With the supply off, a lineman in gloves sets a transformer's voltage in five positions, 18° apart. He must not be able to turn the switch by accident. This is the handle, outdoors from -25 to +40 °C, 400 a year. Turning takes about 3 N m; design for 5.

Zero is the face of a fixed dial, 80 mm across and 4 mm thick. It has five 4.2 mm locking holes, 29.5 mm from the axis, and tick marks between radii of 35 and 39 mm. On the dial stand a nut, 46.2 mm over its corners and 8 mm high, and a threaded neck 10 mm high.

The 14 mm shaft ends at 44 mm, under a fixed washer of 25 mm. A 4 mm cross pin, 24 mm long, passes through it at 18 mm, with its middle 3 mm off the axis. A return spring, 18 mm across and 16 mm long as fitted, pushes down from the washer. Lifting by 5 mm must free the handle without losing the drive, and it may fit on the shaft one way only.

The handle is a cap that slides on the shaft. A 4 mm pin pressed into its rim sticks 3.5 mm into a dial hole, so a 5 mm lift frees it. A shoulder inside then meets the washer and ends the lift.

The cross pin runs in a slot 4.1 mm wide and 30 mm long, also 3 mm off centre. Turned half round, the handle won't go over the pin. The slot's roof is 21 mm up, and the pin is still in it at full lift.

A 68 mm grip brings 3 N m down to 3,000 / 34 = 88 N at the rim and leaves the ticks in view. Eight flutes, 4 mm deep, give a glove hold. A shallow notch in the rim points at the ticks.

Below, a 50 mm hollow, 11 mm high, clears nut and neck. A 4 mm weep hole drains the spring's well, where rain would freeze.

It is turned from aluminium bar, milled and left bare, since aluminium stands the weather; 400 a year wouldn't repay a mould.

CAD program (OpenSCAD, mm):

```openscad
// Tap handle. A fluted cap over the gland. It slides on the shaft and drives it by a cross pin.

$fn = 192;
eps = 0.01;

RUN_PLAY = 0.2;
PENNY_WASHER = [6.4, 25, 1.5];
PIN_D = 4;  // cross pin and lock pin
CROSS_PIN_L = 24;  // ISO 8742 grooved pin under the handle
GROOVED_PIN_L = 16;  // ISO 8741; its grooved half is driven into a drilled hole
COVER_Z = 690;
SHAFT_D = 14;
SHAFT_TOP = 738;
DIAL_T = 4;
DIAL_ANGLE = 90;
LOCK_R = 29.5;
LOCK_DEPTH = 3.5;
HANDLE_D = 68;
HANDLE_H = 52;
HANDLE_R = 8;
HANDLE_ROOM = [50, 11];  // with room for the gland nut
HANDLE_LIFT = 5;
HANDLE_PIN_Z = 712;
// the grip
FLUTES = 8;
FLUTE_D = 18;
FLUTE_R = 39;
FLUTE_Z = 20;
// the notch that points at a tick
INDEX_D = 6;
INDEX_R = 36.3;
INDEX_H = 12;
// the spring keeps the lock pin down
HANDLE_SPRING_OUTER = 18;
HANDLE_SPRING_FITTED_LENGTH = 16;
HANDLE_Z = COVER_Z + DIAL_T;
HANDLE_SPRING_Z = SHAFT_TOP - HANDLE_SPRING_FITTED_LENGTH;
// lets rain out of the spring's well, where it would freeze
WEEP_D = 4;
WEEP_H = HANDLE_SPRING_Z - HANDLE_Z + 2.5;
WEEP_ANGLE = 180 / FLUTES;
DRIVE_SLOT_L = CROSS_PIN_L + 6;
DRIVE_SLOT_H = HANDLE_PIN_Z + PIN_D / 2 + 1 - HANDLE_Z;
DRIVE_SLOT_W = PIN_D + 0.1;  // so close that the handle locks only within half a degree of a tap
DRIVE_OFFSET = 3;  // pin and slot lie off centre, so that the handle goes on one way only
LOCK_SEAT_H = GROOVED_PIN_L - LOCK_DEPTH;

spring_seat = HANDLE_SPRING_Z - HANDLE_Z;
lift_stop = SHAFT_TOP - HANDLE_LIFT - HANDLE_Z;

function polar(radius, angle) = [radius * cos(angle), radius * sin(angle)];

// Stepped shaft or bore that begins at z; each step is a diameter and the z where it ends.
module stepped(z, steps) {
    rotate_extrude()
        polygon([
            [0, z],
            for (i = [0 : len(steps) - 1])
                each [
                    [steps[i][0] / 2, i == 0 ? z : steps[i - 1][1]],
                    [steps[i][0] / 2, steps[i][1]]
                ],
            [0, steps[len(steps) - 1][1]]
        ]);
}

module slot(length, width) {
    hull()
        for (side = [-1, 1])
            translate([side * (length - width) / 2, 0])
                circle(d = width);
}

module body() {
    rotate_extrude()
        hull() {
            square([HANDLE_D / 2, HANDLE_H - HANDLE_R]);
            square([HANDLE_D / 2 - HANDLE_R, HANDLE_H]);
            translate([HANDLE_D / 2 - HANDLE_R, HANDLE_H - HANDLE_R])
                circle(HANDLE_R);
        }
}

difference() {
    body();

    for (i = [0 : FLUTES - 1])
        rotate([0, 0, (i + 0.5) * 360 / FLUTES])
            translate([FLUTE_R, 0, FLUTE_Z])
                cylinder(d = FLUTE_D, h = HANDLE_H);

    // the index that reads against the dial
    translate(concat(polar(INDEX_R, DIAL_ANGLE), -eps))
        cylinder(d = INDEX_D, h = INDEX_H + eps);

    stepped(-eps, [
        HANDLE_ROOM,
        [SHAFT_D + RUN_PLAY, spring_seat],
        [HANDLE_SPRING_OUTER + 2, lift_stop],
        [PENNY_WASHER[1] + 1, HANDLE_H + eps]
    ]);

    translate([DRIVE_OFFSET, 0, -eps])
        linear_extrude(DRIVE_SLOT_H + eps)
            slot(DRIVE_SLOT_L, DRIVE_SLOT_W);

    translate(concat(polar(LOCK_R, DIAL_ANGLE), -eps))
        cylinder(d = PIN_D, h = LOCK_SEAT_H + eps);

    translate([0, 0, WEEP_H])
        rotate([0, 90, WEEP_ANGLE])
            cylinder(d = WEEP_D, h = HANDLE_D / 2);
}
```
